In a tracked toy racer that a child builds, two plastic pieces lie face to face and must be held together from one side, at six places a vehicle or 180,000 a year. Measured from the outer face of the first, they fill 0 to 7.8 mm and 8.0 to 15.8 mm, with a 4.9 mm hole through both and a recess of 6.2 mm by 0.8 mm at every face; there are 5 mm free outside the first piece, but only 0.2 mm beyond the second, where the next piece begins. The joint carries about 9 N along the hole when the 0.9 kg toy hangs by one side, works dry indoors, and must go in and come out by hand many times.

The joint has to snap and release repeatedly, so I mould it in acetal as a split pin. The head is 6.8 mm across, wider than the 6.2 mm recess, so it stops on the outer face; at 2.4 mm high it leaves room and gives fingers an edge. Below it the pin is 15.9 mm long, so when pushed home its tip stands 0.1 mm beyond the second piece, and stays 0.1 mm clear of the next.

At the far end, two lips of 5.3 mm stand 0.2 mm a side beyond the hole and spring into the last recess. Ramps on both sides let a firm pull cam them out. The first piece is trapped between head and second piece, so the middle bead needs only 5.04 mm. Ribs of 4.98 mm take up the play.

A 3.1 mm bore leaves legs 0.85 mm thick, which the 1.2 mm slots free to bend. The pin lies in the parting face: the mould halves form the slots and two slides the bore. Pull-out force is to be tested.

The model, in FreeCAD:

```python
"""Head pin. The underside of its head, which meets the outer face of the first piece, lies at z = 8; depths from that face run toward -z."""

import FreeCAD as App
import Part
from FreeCAD import Vector

GRID = 8
RECESS_H = 0.8
PIN_D, PIN_BORE, PIN_SLOT, PIN_SLOT_L = 4.8, 3.1, 1.2, 6.2
LIP_D, LIP_W, LIP_CREST = 5.3, 2.6, 0.1  # a low bead with a ramp on both sides, as a kit comes apart again: each leg gives 0.23, at 2 % of strain
FRICTION_D, FRICTION_BAND, FRICTION_SPAN = 4.98, (1.3, 1.9), (2.2, 6.8)  # four ribs of a friction pin are 0.08 tight in the hole
BEAD_D, BEAD_W, MIDDLE_SLOT = 5.04, 1.6, (0.8, 9)  # the first piece clicks over a still lower bead, beside a closed slot
END_PLAY = 0.1  # by which each face stays inside its cell of the grid


def turned_part(profile):
    """A round solid about z from a profile of (radius, z)."""
    points = [Vector(r, 0, z) for r, z in profile]
    section = Part.Face(Part.makePolygon(points + points[:1]))
    return section.revolve(Vector(0, 0, 0), Vector(0, 0, 1), 360)


def slot_cutter(start, end):
    """A slot with round ends from z = start to z = end, right through along x."""
    r = PIN_SLOT / 2
    low, high = start + r, end - r
    outline = Part.Wire([
        Part.LineSegment(Vector(-GRID, r, low), Vector(-GRID, r, high)).toShape(),
        Part.Arc(Vector(-GRID, r, high), Vector(-GRID, 0, end), Vector(-GRID, -r, high)).toShape(),
        Part.LineSegment(Vector(-GRID, -r, high), Vector(-GRID, -r, low)).toShape(),
        Part.Arc(Vector(-GRID, -r, low), Vector(-GRID, 0, start), Vector(-GRID, r, low)).toShape(),
    ])
    return Part.Face(outline).extrude(Vector(2 * GRID, 0, 0))


def friction_ribs():
    """The four ribs of a friction pin in one hole, which lies from z = 0 up."""
    (start, end), (near, far), foot = FRICTION_SPAN, FRICTION_BAND, PIN_D / 2 - 0.1
    ring = turned_part([(0, start), (foot, start), (FRICTION_D / 2, start + 0.6), (FRICTION_D / 2, end - 0.6), (foot, end), (0, end)])
    return [ring.common(Part.makeBox(GRID, far - near, GRID, Vector(-GRID / 2, y, 0))) for y in (near, -far)]


def pin_end():
    """The split end of a pin, one hole long, from z = 0 up. Its lips snap into the far recess, and a pull cams them out."""
    tip, shank, lip = GRID - END_PLAY, PIN_D / 2, LIP_D / 2
    crest = tip - RECESS_H + lip - shank  # the back of the lip rises at 45 degrees from the floor of the recess
    lips = turned_part([(0, crest - 0.5), (lip - 0.5, crest - 0.5), (lip, crest), (lip, crest + LIP_CREST), (shank - 0.05, tip), (0, tip)])
    lips = lips.common(Part.makeBox(LIP_W, GRID, 3 * GRID, Vector(-LIP_W / 2, -GRID / 2, -1.5 * GRID)))
    end = turned_part([(0, 0), (shank, 0), (shank, tip - 0.4), (shank - 0.2, tip), (0, tip)])
    end = end.multiFuse([lips] + friction_ribs()).removeSplitter()
    return end.cut(slot_cutter(tip - PIN_SLOT_L, tip + PIN_SLOT_L))


def long_end():
    """A split end that is two holes long, from z = 0 up. The first piece on it lies trapped behind the second, so its bead need hold no load."""
    (start, end), floor, foot = MIDDLE_SLOT, GRID - END_PLAY - RECESS_H, PIN_D / 2 - 0.1
    bead = turned_part([(0, floor - 0.2), (foot, floor - 0.2), (BEAD_D / 2, floor + 0.15), (BEAD_D / 2, floor + RECESS_H), (foot, end), (0, end)])
    bead = bead.common(Part.makeBox(BEAD_W, GRID, 3 * GRID, Vector(-BEAD_W / 2, -GRID / 2, -1.5 * GRID)))
    pin = Part.makeCylinder(PIN_D / 2, GRID)
    pin = pin.multiFuse([bead] + friction_ribs() + [pin_end().translated(Vector(0, 0, GRID))]).removeSplitter()
    return pin.cut(slot_cutter(start, end))


head = Part.makeCylinder(3.4, 2.4, Vector(0, 0, GRID))
shaft = long_end().rotated(Vector(0, 0, 0), Vector(0, 1, 0), 180).translated(Vector(0, 0, GRID))
bore = Part.makeCylinder(PIN_BORE / 2, 3 * GRID, Vector(0, 0, -1.5 * GRID))

result = head.fuse(shaft).cut(bore).removeSplitter()
Part.show(result)
```
